One side of a toy cannon's shell, with half of its scope; a robot figure holds the cannon.

Datum: grip centre on the joint plane; x outwards, y forward, z up.

- The other half closes at x = 0 and follows this outline. It has 4.6 mm posts for 2.2 × 8 tapping screws at y −20, −9 and 18, z 21, standing 0.6 mm past the joint.
- Its upright 6.6 mm grip collar, on the datum, passes the shell's floor at z 7.1 to 9.4.
- Barrels: axis at z 21. Their flange is 20.2 mm across, with flats at x ±9.4, and lies from y 24 to 25.6; the body in front is 18.8 mm. They must not turn.
- A half-round drum, hollow to a radius of 3.6, is fixed at x 9, z 21, from y −26.4 to −2.6.
- A sight with a hollow 10.8 mm square, open to the rear, slides on at z 47, from y 3.5 to 12.6.
- Whole cannon: 26 g. 100,000 a year.

Weight at the end of an arm counts, so this is a hollow ABS shell with walls of about 1.6 mm. I keep every feature along x: ten 1.9 mm vents, three screw wells and all the reliefs leave a plain two-part mould without slides.

The wells take the posts' spigots, which line up the halves. Each screw head bears on 1.4 mm of plastic and leaves 6.6 mm of thread in the post. Two of the wells lie under the drum, which hides them, and two low ribs fit inside the drum to place it.

The barrels' flange sits in a groove 1.7 mm wide. The groove is flat at x 9.45, so the flange cannot turn. In the floor, half of a 6.8 mm hole takes the grip's collar. The hole reaches y 3.4 and the shell's front face is at y 3, so with a plain front it would break out there for 1.6 mm from the joint and leave a feather edge. A half-round lip of 5 mm radius, from z 7.8 up into the shroud at z 12.5, closes the shell round the collar and leaves 1.6 mm of wall in front of the hole. The hole runs on up to z 11.2 behind the lip, which would otherwise be a thick lump that sinks. I ask the designer of the other half for a lip of the same radius and heights, so that the outlines meet at the joint. Half of a hollow plug, 10.6 mm wide in all, stands in front of the scope to carry the sight.

The part in CadQuery (millimetres):

```python
"""Cannon outer half."""

import math
import cadquery as cq

WALL = 1.6
DRAFT = 1
PLAY = 0.15  # round the barrels' flange
BOND = 0.05
LEAD_IN = 0.3
SCREW_CLEAR, POST, WELL, WELL_BORE = 2.4, 4.6, 7.2, 4.8
SPIGOT, SCREW_SEAT = 0.6, 2  # from the parting of two halves
CANNON_SIDE = [(-26, 8), (3, 8), (3, 31), (-1, 34), (-22, 33), (-25, 37), (-34, 37), (-32, 14), (-27, 13)]
CANNON_HALF, BORE_Z, SCOPE_Z = 9, 21, 47
TOWER, TOWER_HALF = [(-17.5, 28), (-6.5, 28), (-8, 54), (-16.5, 54)], 6
SHROUD = [(0, 0), (9.7, 0), (9.7, 12.5), (11.3, 13.5), (11.3, 28.4), (10.4, 29), (0, 29.4)]
SHROUD_ROOM = [(0, -2), (8.1, -2), (8.1, 13.6), (9.5, 14.8), (9.5, 31), (0, 31)]
SCOPE = [(0, -24.9), (2.4, -24.9), (3.6, -24.5), (4.8, -23.5), (4.8, -21), (3.6, -20.3), (3.6, -9.5), (4.8, -8.5), (4.8, 6), (0, 6)]
SCOPE_ROOM = [(0, -23.1), (2.1, -23.1), (2.1, -8.5), (3.2, -7.5), (3.2, 7), (0, 7)]
SCOPE_KNOB_Y, SCOPE_KNOB = -12.5, 5
SIGHT_HALF = 7
SIGHT_PLUG = [(4, 41.7), (11, 41.9), (11, 52.1), (4, 52.3)]
CANNON_PLATES = [[(-0.6, 9.4), (1.8, 9.4), (1.8, 30.4), (-0.6, 32)], [(-32.6, 35.6), (-30.8, 15.2), (-28.6, 14.8), (-30.2, 33.4), (-25, 33.4), (-26, 35.6)]]
CANNON_RAIL = [(-23.5, 9.6, 1), (-2.5, 9.6, 1), (-2.5, 14.2, 1), (-23.5, 14.2, 1)]
COOLING_FIN, COOLING_PITCH, COOLING_FINS = [(-20.4, 27.2), (-19.1, 27.2), (-17.6, 31.8), (-18.9, 31.8)], 2.6, 4
SHROUD_RIB = [(14.6, BORE_Z - 1), (27.4, BORE_Z - 1), (27.4, BORE_Z + 1), (14.6, BORE_Z + 1)]
KNOB_FLUTES, FLUTE = 8, 0.9
CANNON_SCREWS = [(-20, BORE_Z), (-9, BORE_Z), (18, BORE_Z)]
BARRELS_Y = 24
BARREL_FLANGE, FLANGE_FLATS = 20.2, 18.8
GRIP_COLLAR, GRIP_ROOT, GRIP_SEAT = 6.6, 9.4, 7.1
GRIP_LIP = (7.8, 12.5)  # from just below the floor up into the shroud; it closes the shell in front of the collar
VENT, VENT_PITCH = 1.9, 3.4  # all vents lie along the mould's pull
TOP = cq.Plane.named("XY")
SIDE = cq.Plane.named("YZ")
AHEAD = cq.Plane((0, 0, 0), (0, 0, 1), (0, 1, 0))


def shifted(points, du, dv):
    return [(p[0] + du, p[1] + dv, *p[2:]) for p in points]


def box(u0, u1, v0, v1):
    return [(u0, v0), (u1, v0), (u1, v1), (u0, v1)]


def outline(plane, points, height=0, inset=0):
    """A counterclockwise outline, set in all round by inset. A point's third number rounds its corner."""
    spots = [cq.Vector(p[0], p[1]) for p in points]
    corners = []
    for k, spot in enumerate(spots):
        come, go = (spot - spots[k - 1]).normalized(), (spots[(k + 1) % len(spots)] - spot).normalized()
        tip = spot + cq.Vector(0, 0, 1).cross(come + go) * (inset / (1 + come.dot(go)))
        if len(points[k]) == 2:
            corners.append([tip])
            continue
        turn = come.getAngle(go)
        radius = max(points[k][2] - inset, 0.2)
        leg = radius * math.tan(turn / 2)
        corners.append([tip - come * leg, tip + (go - come).normalized() * (radius / math.cos(turn / 2) - radius), tip + go * leg])
    path = cq.Workplane(plane).workplane(offset=height).moveTo(corners[0][0].x, corners[0][0].y)
    for k, corner in enumerate(corners):
        if k:
            path = path.lineTo(corner[0].x, corner[0].y)
        if len(corner) == 3:
            path = path.threePointArc(corner[1], corner[2])
    return path.close()


def slope(degrees):
    return math.tan(math.radians(degrees))


def stack(plane, points, levels):
    """An outline lofted through levels (height, inset)."""
    return cq.Workplane(obj=cq.Solid.makeLoft([outline(plane, points, *level).val() for level in levels], True))


def pad(plane, points, start, end, draft=DRAFT, inset=0):
    """An outline extruded from start to end, narrowing by the draft."""
    if draft:
        return stack(plane, points, [(start, inset), (end, inset + abs(end - start) * slope(draft))])
    return outline(plane, points, start, inset).extrude(end - start)


def slab(plane, points, depth, edge):
    """An outline drafted from its plane, with chamfered edges."""
    rise = depth * slope(DRAFT)
    return stack(plane, points, [(0, 0), (depth - edge, rise), (depth, rise + edge)])


def turned(plane, centre, profile, sweep=360):
    """A profile (radius, height) revolved about the plane's normal."""
    body = cq.Workplane("XZ").polyline(profile).close().revolve(sweep, (0, 0, 0), (0, 1, 0))
    return cq.Workplane(obj=body.val().moved(cq.Location(plane) * cq.Location((*centre, 0))))


def rod(plane, centre, diameter, start, end, draft=0):
    return turned(plane, centre, [(0, start), (diameter / 2, start), (diameter / 2 - abs(end - start) * slope(draft), end), (0, end)])


def peg(plane, centre, diameter, root, tip):
    r = diameter / 2
    return turned(plane, centre, [(0, root), (r, root), (r, tip - LEAD_IN), (r - LEAD_IN, tip), (0, tip)])


def screw_well(body, plane, centre, depth):
    """The boss in which a screw's head is sunk. It seats on the post."""
    return (
        body.union(rod(plane, centre, WELL, 0, depth, -DRAFT))
        .cut(rod(plane, centre, SCREW_CLEAR, 0, depth))
        .cut(rod(plane, centre, WELL_BORE, SCREW_SEAT, depth + 3, -DRAFT))
        .cut(rod(plane, centre, POST + 0.2, -1, SPIGOT))
    )


half = (
    slab(SIDE, CANNON_SIDE, CANNON_HALF, 0.8)
    .union(slab(SIDE, TOWER, TOWER_HALF, 0.8))
    .union(pad(SIDE, SIGHT_PLUG, 0, SIGHT_HALF - WALL - 0.1))
    .union(peg(TOP, (0, SCOPE_KNOB_Y), SCOPE_KNOB, TOWER[2][1] - 1, TOWER[2][1] + 3))
    .union(rod(TOP, (0, 0), GRIP_COLLAR + 0.2 + 2 * WALL, *GRIP_LIP))
    .intersect(pad(TOP, box(0, 20, -60, 60), 0, 60, draft=0))
    .union(turned(AHEAD, (BORE_Z, 0), SHROUD, 180))
    .union(turned(AHEAD, (SCOPE_Z, 0), SCOPE, 180))
    .union(peg(SIDE, (SCOPE_KNOB_Y, SCOPE_Z - 2), SCOPE_KNOB - 0.6, TOWER_HALF - 0.5, TOWER_HALF + 2.4))
)
for plate in CANNON_PLATES:
    half = half.union(pad(SIDE, plate, CANNON_HALF - 0.5, CANNON_HALF + 1.2, draft=5))
half = half.cut(
    cq.Workplane("YZ", origin=(TOWER_HALF + 0.6, SCOPE_KNOB_Y, SCOPE_Z - 2))
    .polarArray((SCOPE_KNOB - 0.5) / 2, 0, 360, KNOB_FLUTES)
    .circle(FLUTE / 2)
    .extrude(2.4)
)
for k in range(COOLING_FINS):
    half = half.union(pad(SIDE, shifted(COOLING_FIN, -k * COOLING_PITCH, 0), CANNON_HALF - 0.5, CANNON_HALF + 0.9, draft=5))
half = (
    half.union(pad(SIDE, SHROUD_RIB, SHROUD[3][0] - 0.5, SHROUD[3][0] + 0.6, draft=10))
    .union(pad(SIDE, CANNON_RAIL, CANNON_HALF - 0.5, CANNON_HALF + 0.9, draft=5))
    .cut(pad(SIDE, CANNON_RAIL, CANNON_HALF + 0.9, CANNON_HALF, draft=5, inset=1.3))
    .cut(pad(SIDE, CANNON_SIDE, 0, CANNON_HALF - WALL, inset=WALL))
    .cut(pad(SIDE, TOWER, 0, TOWER_HALF - WALL, inset=WALL))
    .cut(pad(SIDE, SIGHT_PLUG, 0, SIGHT_HALF - 2 * WALL, inset=1.4))
    .cut(turned(AHEAD, (BORE_Z, 0), SHROUD_ROOM, 180))
    .cut(turned(AHEAD, (SCOPE_Z, 0), SCOPE_ROOM, 180))
)
flange_room = rod(AHEAD, (BORE_Z, 0), BARREL_FLANGE + 2 * PLAY, BARRELS_Y - BOND, BARRELS_Y + WALL + BOND)
half = half.cut(flange_room.intersect(pad(TOP, box(-1, FLANGE_FLATS / 2 + BOND, 0, 40), 0, 60, draft=0)))
vents = [(6 + (k + row % 2 / 2) * VENT_PITCH, BORE_Z + row * 2.9) for row in range(-2, 3) for k in range(2)]
half = half.cut(cq.Workplane("YZ").pushPoints(vents).circle(VENT / 2).extrude(12))
for centre, depth in zip(CANNON_SCREWS, (CANNON_HALF - 0.5, CANNON_HALF - 0.5, 10.2)):
    half = screw_well(half, SIDE, centre, depth)
for y in (-15.6, -6.2):
    half = half.union(pad(SIDE, box(y, y + 1.2, BORE_Z - 3.3, BORE_Z + 3.3), CANNON_HALF - 0.5, CANNON_HALF + 0.8, draft=0))
half = half.cut(rod(TOP, (0, 0), GRIP_COLLAR + 0.2, GRIP_SEAT, GRIP_ROOT + 1.8))  # up to the shroud's wall, so that the lip is not a lump

result = half
```
